A pool robot's carrying handle turns on one pin at each side. The pin also slides along a slot in the side cover. Two per robot, 10,000 a year.

Datum: outer face of the cover, outward positive. The cover is of ASA, 3 mm thick, with a level slot 10.6 mm high.
- Outside, the handle's leg has a 7.5 mm square socket that ends at +4. A 4.2 × 16 screw with a 1 mm washer comes from outside and clamps the leg.
- Inside, a rubber washer, 21 mm across and 8 thick, lies against the cover and must be squeezed by 0.9 mm, to brake the handle.
- Two spring arms between −25 and −17 latch the pin at either end of the slot.

The handle may stand 11.5° askew along the slot. Lifting the robot full of water takes 220 N, and one pin may see all of it. Pool water, sand.

It has to turn, slide and tilt in a plastic slot without grease, so I choose acetal. The leg drives it through a 7.4 mm square, and the brake washer then works between pin and cover.

A flange, 21 mm across and 3 thick, backs the washer. Its face lies at −10.1, which leaves the washer 7.1 mm and so gives the 0.9 mm squeeze. From there a 10 mm shaft runs outward through the slot and inward to −25, where the spring arms catch it. Height play in the slot is about 0.8 mm, because the shaft tapers; the tilt goes along the slot, where there is room.

With all 220 N on one pin, the round shaft bears on the slot's straight edge along a line 3 mm long. By Hertz, with a joint modulus of about 1400 MPa for acetal on ASA, the pressure peaks at √(220/3 × 1400/(π × 4.9)) = 82 MPa. ASA yields at about 45 MPa and in such a contact starts to give at about 1.67 times that, 75 MPa. So the edge can take a shallow mark, a few hundredths of a millimetre deep, but is not crushed. The leg pulls about 3.5 mm from the middle of the cover's wall, which bends the square, the weakest section, at 13 MPa at most.

A 3.45 mm core hole takes 15 mm of the screw. The inner end is hollow too, which keeps the walls even.

The model, in CadQuery:

```python
"""Pivot pin. Keyed in a leg; it turns, slides and tilts in the slot of a side cover, where the latch keeps it captive.

Drawn along x, outward positive, from the robot's middle plane; the cover's outer face, the brief's datum, lies at x = 209.
"""

import math
import cadquery as cq

WALL = 3
PILOT = 3.3
PIVOT_D = 10
PIVOT_KEY = 7.4
KEY_X = 213
BEZEL_X = 209
DISC_D, WASHER_T, WASHER_SQUEEZE = 21, 8, 0.9  # flange of a pivot pin, and its friction washer
DISC_X = BEZEL_X - WALL - WASHER_T + WASHER_SQUEEZE
LATCH_X = (184, 192)


def tan(degrees):
    return math.tan(math.radians(degrees))


def peg_radius(x):
    """Radius of the pin at x; it narrows both ways from inside the flange."""
    return PIVOT_D / 2 - abs(x - (DISC_X - 1)) * tan(0.55)


def key_section(x, inset):
    """The key's rounded square at x, drawn in by inset."""
    side = PIVOT_KEY - 2 * inset
    return cq.Sketch().rect(side, side).vertices().fillet(1.4 - inset).moved(cq.Location(cq.Vector(0, 0, x)))


disc_back = DISC_X - WALL

pin = (
    cq.Workplane("XY")
    .polyline([
        (LATCH_X[0], 0),
        (LATCH_X[0], peg_radius(LATCH_X[0])),
        (disc_back, peg_radius(disc_back)),
        (disc_back, DISC_D / 2),
        (DISC_X, DISC_D / 2),
        (DISC_X, peg_radius(DISC_X)),
        (BEZEL_X, peg_radius(BEZEL_X)),
        (BEZEL_X, 0),
    ])
    .close()
    .revolve(360, (0, 0, 0), (1, 0, 0))
)

key = (
    cq.Workplane("YZ")
    .placeSketch(
        key_section(BEZEL_X - 0.5, 0),
        key_section(KEY_X - 0.6, 0.04),
        key_section(KEY_X, 0.5),
    )
    .loft(ruled=True)
)

latch_end = LATCH_X[0] - 1
pilot_r = (PILOT + 0.15) / 2
bore = (
    cq.Workplane("XY")
    .polyline([
        (latch_end, 0),
        (latch_end, 5.6 / 2),
        (disc_back, 5.6 / 2 - (disc_back - latch_end) * tan(0.6)),
        (disc_back, pilot_r - (KEY_X - disc_back) * tan(0.55)),
        (KEY_X, pilot_r),
        (KEY_X, 0),
    ])
    .close()
    .revolve(360, (0, 0, 0), (1, 0, 0))
)

result = pin.union(key).cut(bore)
```
